This part carries a benchtop robot's column and ties it to the bench. Datum: a point on the bench, x to the right, y to the back.

- Bench: M6 threads at (±95.25, 25.3) and (±95.25, 177.7).
- Column, standing on top: 182 mm wide, y 70 to 192. M5 threads, 14 mm deep, in its end at (±75, 86) and (±75, 166); 4.1 mm dowel holes, 8 mm deep, at (±67, 185).
- Front cover: located by 2.5 mm pins at (±24.5, 72).
- Two upright lift plates with M4 threads in their feet. One is 8 mm thick, y 75.5 to 152, threads at x 52, y 86, 114 and 144. The other is 12 mm thick, y 116 to 160, threads at x 12, y 122 and 154. They must stand square.
- An M4 earth screw at (-40, 140).
- Load: 60 N down, 0.61 m in front of the datum.
- Room: 270 x 230 mm of bench, which must stay flat underneath.
- 600 a year, in a dry laboratory.

The plate is a pattern of holes that must agree, so it is milled from 6061 and powder coated. It measures 235 x 200 x 12.7 mm, which leaves the bench screws outside the column, where a key reaches them from above.

Tipping about the front edge, the two rear bench screws share 60 x 0.61 / 0.176 = 208 N, which is little for M6. Thickness is set by the screw heads instead. Those for the column and lift plates go in from below, in counterbores 5.7 and 5.2 mm deep, so nothing touches the bench and 7 mm of metal remains under the M5 heads.

The lift plates stand in slots 1.5 mm deep with 0.1 mm of play across. Clearance holes alone would let them twist before the screws are tight. Dowel holes are reamed 0.02 mm under size, so the pins stay in the plate and the column lifts off them. The top is masked before coating everywhere within the column's outline, slots and holes included. Powder lies 0.06 to 0.1 mm thick on each wall: it would more than fill the slots' play, spoil the dowel holes and insulate the earth screw's terminal from the plate. The top edge has a 2.5 mm chamfer and the corners R6.

The model, in CadQuery:

```python
"""Base plate."""

import math
import cadquery as cq

PITCH = {2: 0.4, 2.5: 0.45, 3: 0.5, 4: 0.7, 5: 0.8, 6: 1}  # ISO 261 coarse
CLEARANCE = {2: 2.4, 2.5: 2.9, 3: 3.4, 4: 4.5, 5: 5.5}  # ISO 273 medium
COUNTERBORE = {2: 4.4, 3: 6.5, 4: 8, 5: 10}
DRILL_POINT = 140
REAM_STOCK, REAM_ROOM, SMALL_DOWEL = 0.2, 0.7, 2.5
LEAD_IN = 0.5
TIGHT = 0.02


def reamed(d, depth, points):
    return blind_holes(d, depth, round(d - REAM_STOCK, 1), depth + REAM_ROOM, points)


def tapped(d, depth, points):
    return blind_holes(d, depth, round(d - PITCH[d], 2), depth + 2 * PITCH[d], points)


def counterbored(screw, points, sink):
    """Cutters for screws that enter from under the plate."""
    under = cq.Workplane("XY").pushPoints(points)
    shanks = under.circle(CLEARANCE[screw] / 2).extrude(BASE_T)
    heads = cq.Workplane("XY").pushPoints(points).circle(COUNTERBORE[screw] / 2).extrude(sink)
    return shanks.union(heads)


def blind_holes(d, depth, pilot, deep, points):
    """Cutters from the plate's top, each with its pilot drill's end."""
    tip = deep + pilot / 2 / math.tan(math.radians(DRILL_POINT / 2))
    cutter = (
        cq.Workplane("XZ")
        .polyline([(0, 0), (d / 2, 0), (d / 2, -depth), (pilot / 2, -depth), (pilot / 2, -deep), (0, -tip)])
        .close()
        .revolve(360, (0, 0), (0, 1))
        .val()
    )
    return cq.Workplane("XY", origin=(0, 0, BASE_T)).pushPoints(points).eachpoint(lambda place: cutter.moved(place))


def both_x(*points):
    return [(side * x, y) for x, y in points for side in (-1, 1)]


BASE_W, BASE_D, BASE_T, BASE_R, BASE_FRONT = 235, 200, 12.7, 6, 2
BEVEL = 2.5  # round the plate's top edge
BENCH_HOLES = both_x((95.25, 25.3), (95.25, 177.7))  # 7.5 x 6 inches, for M6
PORTS = both_x((75, 86), (75, 166))
COLUMN_DOWELS, COLUMN_DOWEL_IN = both_x((67, 185)), 9
COVER_PINS = both_x((24.5, 72))
BUFFER_X = 12
FOOT_SLOT = 1.5  # plate and post stand so deep in the base
FOOT_Z = BASE_T - FOOT_SLOT
DRIVE_PLATE_X = 48
DRIVE_PLATE_T = 8
DRIVE_PLATE_Y = (75.5, 152)
POST_T = 12
POST_Y = (116, 160)
DRIVE_FEET = [(DRIVE_PLATE_X + DRIVE_PLATE_T / 2, y) for y in (86, 114, 144)]
POST_FEET = [(BUFFER_X, y) for y in (122, 154)]
EARTH_AT = (-40, 140)


def foot_slot(x, width, y0, y1):
    return (
        cq.Workplane("XY", origin=(x, (y0 + y1) / 2, FOOT_Z))
        .rect(width + 0.1, y1 - y0 + 5)
        .extrude(FOOT_SLOT)
        .edges("|Z")
        .fillet(2.4)
    )


base = (
    cq.Workplane("XY")
    .center(0, BASE_FRONT + BASE_D / 2)
    .rect(BASE_W, BASE_D)
    .extrude(BASE_T)
    .edges("|Z")
    .fillet(BASE_R)
    .faces(">Z")
    .edges()
    .chamfer(BEVEL)
)

# slots for the drive plate and the post, with a lead-in round each mouth
base = (
    base.cut(foot_slot(DRIVE_FEET[0][0], DRIVE_PLATE_T, *DRIVE_PLATE_Y))
    .cut(foot_slot(BUFFER_X, POST_T, *POST_Y))
    .edges(cq.selectors.BoxSelector((0, 60, BASE_T - 0.1), (70, 175, BASE_T + 0.1)))
    .chamfer(LEAD_IN)
)

base = (
    base.copyWorkplane(cq.Workplane("XY", origin=(0, 0, BASE_T)))
    .pushPoints(BENCH_HOLES)
    .cboreHole(6.8, 11, 6.5)
)

result = (
    base.cut(reamed(4 - TIGHT, COLUMN_DOWEL_IN, COLUMN_DOWELS))
    .cut(reamed(SMALL_DOWEL - TIGHT, 5, COVER_PINS))
    .cut(tapped(4, 8, [EARTH_AT]))
    .cut(counterbored(5, PORTS, 5.7))
    .cut(counterbored(4, DRIVE_FEET + POST_FEET, 5.2))
)
```
